Cover the electronics bay in the instep of a powered foot, flush with its curved shell. Lengths run forward from the ankle axis, heights up from the sole plate.

The opening is 54.4 mm wide from 53.8 to 155.2 mm, with a 14.4 mm wide tongue back to 46.8 mm. Along the middle, the shell's surface stands 73.5 mm high at 48, 62.5 at 66, 50.5 at 88, 40 at 110, 30.5 at 134 and 24.5 at 150. M2.5 inserts have their tops at height 63.5 (length 50.6, middle) and 31.5 (length 112.5, 19 mm to each side). A battery, centred at 134.4 mm, has its top at 17.8 mm; a 24 × 40 × 5 mm foam pad must hold it down lightly. The lid also carries a push button and a charging socket with 8 mm threads, 9 and 8 mm long, heads up to 10.4 mm and nuts 11 mm across flats. Splashes and knocks occur; the main board is varnished, and the bays for board and battery drain through the sole. 50 a year.

The lid continues a surface curved in two directions, and at 50 a year a mould would not pay. It is sintered from PA12, which also allows bosses and recesses on both faces. The wall is about 2.4 mm, and the edge keeps 0.2 mm from the opening. This joint isn't sealed: water that gets in leaves through the drains.

Three 7 mm bosses reach down to the inserts. The screws sit in recesses 3 mm above them, below the surface.

Button and socket need a level seat on a sloping instep. Each gets a 13 mm recess with a flat floor 2.5 mm thick and an 8.3 mm hole. The threads leave enough length for the nuts, and the heads are partly sheltered from knocks. They lie side by side, 19 mm apart.

Over the battery the underside is filled out to a flat, 24 × 40 mm, at a height of 21.5 mm. This leaves 3.7 mm for the 5 mm foam, so the pack is held but can swell a little. The extra thickness also stiffens the low front end.

The part in CadQuery (millimetres):

```python
"""Lid. x runs forward from the ankle axis; z = 0 lies 31.5 above the top of the sole plate."""

import math
import cadquery as cq

SOLE_Z = -31.5
WALL = 2.4
SHELL_ROWS = [(-46, 26, 44), (-36, 28.5, 62), (-15, 30.5, 82), (10, 31, 80), (34, 32, 55), (48, 33, 42), (66, 34.5, 31), (88, 35.5, 19),
              (110, 36.5, 8.5), (134, 36.5, -1), (150, 34.5, -7), (159, 30, -12.5), (164, 22, -20.5)]  # x, half width, top
SHELL_FULLNESS = 6
TRAY_T = 1.8
LID_Y = 27
LID_BACK = 54
LID_FRONT = 155
LID_TONGUE = (47, 7)
LID_SCREWS = [(50.6, 0, 32), (112.5, 19, 0), (112.5, -19, 0)]  # x, y, top of the insert
PANEL_X, PANEL_Y, PANEL_Z, PANEL_T, PANEL_D = 68, 9.5, 25.5, 2.5, 8
BATTERY = (36, 50, 16)
BATTERY_PAD, BATTERY_PAD_X, BATTERY_ROOM = (24, 40, 5), 134, 3.7  # foam under the lid holds the pack, and gives as its cells swell


def rod(x, y, z, d, length):
    return cq.Workplane("XY", origin=(x, y, z)).circle(d / 2).extrude(length)


def half_section(x, half, mid, top, fullness):
    """A superellipse at x, from one side over its crown to the other."""
    turns = [k * math.pi / 400 for k in range(401)]
    fine = [
        cq.Vector(
            x,
            half * math.copysign(abs(math.cos(t)) ** (2 / fullness), math.cos(t)),
            mid + (top - mid) * (math.sin(t) ** (2 / fullness) if 0 < k < 400 else 0),
        )
        for k, t in enumerate(turns)
    ]
    run = [0]
    for a, b in zip(fine, fine[1:]):
        run.append(run[-1] + (b - a).Length)
    points = [fine[0]]
    for k in range(1, 14):
        s = run[-1] * k / 14
        i = max(j for j, r in enumerate(run) if r <= s)
        points.append(fine[i] + (fine[i + 1] - fine[i]) * ((s - run[i]) / (run[i + 1] - run[i])))
    points.append(fine[-1])
    ways = [cq.Vector(0, 0, way * math.copysign(run[-1] / 14, top - mid)) for way in (1, -1)]
    return cq.Edge.makeSpline(points, tangents=ways, parameters=list(range(15)), scale=False)


def evened(rows, count=24):
    """Rows at even steps, on curves that pass through the given ones and never overshoot them."""
    steps = [math.hypot(b[0] - a[0], max(abs(v - u) for u, v in zip(a[1:], b[1:]))) for a, b in zip(rows, rows[1:])]
    rates = [[(v - u) / h for u, v in zip(a, b)] for a, b, h in zip(rows, rows[1:], steps)]
    slopes = [rates[0], *([2 * p * q / (p + q) if p * q > 0 else 0 for p, q in zip(a, b)] for a, b in zip(rates, rates[1:])), rates[-1]]
    out = []
    for i in range(count):
        s, k = i * sum(steps) / (count - 1), 0
        while k < len(steps) - 1 and s > steps[k]:
            s, k = s - steps[k], k + 1
        t, h = s / steps[k], steps[k]
        out.append([
            (1 + 2 * t) * (1 - t) ** 2 * a + t * (1 - t) ** 2 * h * p + t * t * (3 - 2 * t) * b + t * t * (t - 1) * h * q
            for a, b, p, q in zip(rows[k], rows[k + 1], slopes[k], slopes[k + 1])
        ])
    return out


def shell_skin(inset=0.0):
    """The foot's outer body, or the same drawn in by inset."""
    base = SOLE_Z - 1
    sections = []
    for x, half, top in evened(SHELL_ROWS):
        crown = half_section(x, half - inset, base, top - 1.15 * inset, SHELL_FULLNESS)
        floor = cq.Edge.makeLine(cq.Vector(x, inset - half, base), cq.Vector(x, half - inset, base))
        sections.append(cq.Wire.assembleEdges([crown, floor]))
    return cq.Workplane(obj=cq.Solid.makeLoft(sections))


BATTERY_Z = SOLE_Z + TRAY_T

# All that lies over the bays.
tip, tongue = LID_TONGUE
lid = (
    cq.Workplane("XY", origin=(0, 0, BATTERY_Z))
    .polyline([
        (tip, -tongue), (LID_BACK, -tongue), (LID_BACK, -LID_Y), (LID_FRONT, -LID_Y),
        (LID_FRONT, LID_Y), (LID_BACK, LID_Y), (LID_BACK, tongue), (tip, tongue),
    ])
    .close()
    .extrude(80)
    .edges("|Z and (>Y or <Y)")
    .fillet(4)
    .edges("|Z")
    .filter(lambda e: abs(e.Center().y) < LID_Y / 2)
    .fillet(3)
    .cut(shell_skin(WALL))
)

# a flat seat for the foam, which also stiffens the toe
lid = lid.union(
    cq.Workplane("XY", origin=(BATTERY_PAD_X, 0, BATTERY_Z + BATTERY[2] + BATTERY_ROOM))
    .box(*BATTERY_PAD[:2], 20, centered=(True, True, False))
)
for x, y, top in LID_SCREWS:
    lid = lid.union(rod(x, y, top, 7, 15))
for side in (1, -1):
    lid = lid.union(rod(PANEL_X, side * PANEL_Y, PANEL_Z - PANEL_T, 16, 15))
lid = lid.intersect(shell_skin())

for x, y, top in LID_SCREWS:
    lid = lid.cut(rod(x, y, top, 2.9, 3))
    lid = lid.cut(rod(x, y, top + 3, 5.2, 15))
for side in (1, -1):
    lid = lid.cut(rod(PANEL_X, side * PANEL_Y, PANEL_Z, 13, 15))
    lid = lid.cut(rod(PANEL_X, side * PANEL_Y, PANEL_Z, PANEL_D + 0.3, -PANEL_T))
    lid = lid.cut(rod(PANEL_X, side * PANEL_Y, PANEL_Z - PANEL_T, 16, -6))

result = lid
```
